- Lies between a ceramic vacuum interrupter and the epoxy that is cast hot round it. As the epoxy cools it shrinks more than the ceramic, and must neither crack nor come loose.
- Heights count from the interrupter's lower end. Ceramic: 88 mm across, from 13 to 155 mm. Metal end cups: 84 mm across, corners of 6 mm radius, ending at 0 and 168 mm. On top stands a stem collar of 40 mm.
- Below, a guide with a 62 mm flange is fitted later, straight against the end cup.
- The epoxy column is 110 mm wide and needs at least 8 mm of wall.
- 12 kV stands along the ceramic when the contacts are open, so no air may be trapped on its surface.
- Three per breaker, 6,000 a year.

A soft layer has to give way where the epoxy shrinks on to the ceramic. Per 100 K of cooling the difference is about 28e-6 x 100 x 44 mm = 0.12 mm on the radius, which is 6% of a layer 2 mm thick. Shut in between the two, rubber can hardly be squeezed, but silicone itself shrinks by about 3 x 250e-6 x 100 = 7.5% of its volume over the same 100 K, and so makes that room. It also insulates.

I inject it as liquid rubber straight round the primed interrupter. It then bonds to the ceramic and leaves no air film, as a sleeve pulled on could. The sleeve's outside is primed too before the epoxy is cast, since epoxy doesn't hold on cured silicone by itself.

The outside is 92 mm across, so 9 mm remain for the epoxy at each side. The layer follows the upper end cup at 2 mm and closes against the stem's collar. At the lower end the outside runs straight down, which makes it 4 mm thick round that cup.

Underneath, a lip 2 mm thick turns inward and leaves a mouth of 68 mm. The guide's flange fits into it with 3 mm all round and sits on bare metal.

The part in FreeCAD (millimetres):

```python
"""Silicone sleeve. The interrupter's lower end, from which the brief counts heights, lies at z = 294."""

import math
import FreeCAD as App
import Part
from FreeCAD import Vector


def polar(radius, angle, centre=(0, 0)):
    return Vector(centre[0] + radius * math.cos(math.radians(angle)), 0, centre[1] + radius * math.sin(math.radians(angle)))


def heading(a, b):
    return math.degrees(math.atan2(b[1] - a[1], b[0] - a[0]))


LOWER_Z, TERMINAL_SPACING = 237, 275
UPPER_Z = LOWER_Z + TERMINAL_SPACING
TERMINAL_FLAT = 15
CERAMIC_D = 88
CERAMIC_L = 70
RING_Z = 377
RING_T = 2
CUP_D = 84
CUP_H = 13
CUP_R = 6
BOTTLE_BOTTOM, BOTTLE_TOP = RING_Z - CERAMIC_L - CUP_H, RING_Z + RING_T + CERAMIC_L + CUP_H
STEM_COLLAR = 40
SLEEVE_T, SLEEVE_MOUTH = 2, 68
SLEEVE_Z = BOTTLE_BOTTOM - SLEEVE_T


def corner(x, z):
    return [Vector(x, 0, z)]


def arc(centre, radius, start, end):
    return [polar(radius, angle, centre) for angle in (start, (start + end) / 2, end)]


def turned(*pieces):
    """A solid of revolution about Z, its profile led anticlockwise through corners and arcs joined by straight lines."""
    edges = []
    for piece, following in zip(pieces, pieces[1:] + pieces[:1]):
        if len(piece) == 3:
            edges.append(Part.Arc(*piece).toShape())
        edges.append(Part.LineSegment(piece[-1], following[0]).toShape())
    return Part.Face(Part.Wire(edges)).revolve(Vector(0, 0, 0), Vector(0, 0, 1), 360)


def sleeve_outside():
    ceramic, cup, top = CERAMIC_D / 2 + SLEEVE_T, CUP_D / 2 + SLEEVE_T, BOTTLE_TOP + SLEEVE_T
    shoulder = (ceramic, BOTTLE_TOP - CUP_H + SLEEVE_T)
    centre, radius = (cup - CUP_R - SLEEVE_T, BOTTLE_TOP - CUP_R), CUP_R + SLEEVE_T
    # the line up from the shoulder is tangent to the top round
    tangent = heading(shoulder, centre) - 90 - math.degrees(math.asin(radius / math.dist(shoulder, centre)))
    return turned(corner(0, SLEEVE_Z),
                  arc((ceramic - 2 * SLEEVE_T, SLEEVE_Z + 2 * SLEEVE_T), 2 * SLEEVE_T, -90, 0),
                  corner(*shoulder),
                  arc(centre, radius, tangent, 90),
                  corner(0, top))


def bottle_outside():
    """The interrupter without its moving stem."""
    cup, low, high = CUP_D / 2, BOTTLE_BOTTOM + CUP_H, BOTTLE_TOP - CUP_H
    bottle = turned(corner(0, BOTTLE_BOTTOM),
                    arc((cup - CUP_R, BOTTLE_BOTTOM + CUP_R), CUP_R, -90, 0),
                    corner(cup, low), corner(CERAMIC_D / 2, low),
                    corner(CERAMIC_D / 2, high), corner(cup, high),
                    arc((cup - CUP_R, BOTTLE_TOP - CUP_R), CUP_R, 0, 90),
                    corner(0, BOTTLE_TOP))
    collar = Part.makeCylinder(STEM_COLLAR / 2, UPPER_Z - TERMINAL_FLAT - BOTTLE_TOP, Vector(0, 0, BOTTLE_TOP))
    return bottle.fuse(collar).removeSplitter()


sleeve = sleeve_outside().cut(bottle_outside())
mouth = Part.makeCylinder(SLEEVE_MOUTH / 2, SLEEVE_T, Vector(0, 0, SLEEVE_Z))
sleeve = sleeve.cut(mouth).removeSplitter()

result = sleeve
Part.show(result)
```
